Behind the scrubbing brush of a floor scrubber robot, a straight squeegee gathers the dirty water for suction. You are designing its rear wiper, the one that must leave the floor dry.

It hangs against the upright rear face of a holder 456 long. That face runs from 14 to 45 above the floor, with an overhang on top. By this overhang the holder hangs on a rail, which lies 0.4 behind the face and reaches down to 42.5 above the floor. Five M3 screws enter it 26 above the floor, at 0, ±100 and ±200 from the middle. A steel strap 20 high, centred on the screws, clamps the wiper along its whole length.

The wiper's edge just touches the floor before the tool is pressed down. As the brush wears, the whole tool sinks by up to 6, and staff must be able to reset the wiper to suit. Expect grit, detergent and some grease from food plants. It is a wearing part, so it should be cheap and quick to turn or replace. First fit takes 1,500 a year.

The wiper must bend over the floor's unevenness, stand grease and cost little. A plain strip of soft nitrile rubber, about 40 Shore A and 3 mm thick, does that. It is cut from sheet with a steel-rule die, so the tool is cheap and spares are easy to make.

The strip is 456 × 36. Its lower edge is unbroken, since any notch would leave a wet line. About 14 mm hangs free below the holder and can flex.

Instead of round holes it has five upright slots, 4 wide and 10 long. New, the screws sit at the upper end of the slots. As the brush wears, the strip is raised by up to 6. Its top then reaches 42, which is only 0.5 under the rail, so it must not be raised further.

The slots are symmetrical about the middle, so the strip can be turned back to front and its second edge used before it is thrown away. The corners have a 1 mm radius.

The model, in build123d:

```python
"""Rear blade, drawn lying flat: y is the height above the floor when new, and z = 0 lies on the holder's face."""

from build123d import *

SQUEEGEE_HALF = 228
BLADE_T = 3
BLADE_H = 36
STRAP_Z = 26
BLADE_R = 1
BLADE_HOLE = 4
NOTCH = (5, 7)
BLADE_SET = 6
STRAP_SCREWS_X = (-200, -100, 0, 100, 200)
CUT = Mode.SUBTRACT
notches = []

with BuildPart() as strip:
    with BuildSketch() as blank:
        with Locations((0, BLADE_H / 2)):
            RectangleRounded(2 * SQUEEGEE_HALF, BLADE_H, BLADE_R)
        with Locations(*[(x, STRAP_Z - BLADE_SET / 2) for x in STRAP_SCREWS_X]):
            SlotCenterToCenter(BLADE_SET, BLADE_HOLE, rotation=90, mode=CUT)
        if notches:  # none in this blade: its edge is unbroken
            with Locations(*[(x, 0) for x in notches]):
                SlotOverall(2 * NOTCH[1], NOTCH[0], rotation=90, mode=CUT)
    extrude(amount=BLADE_T)

result = strip.part
```
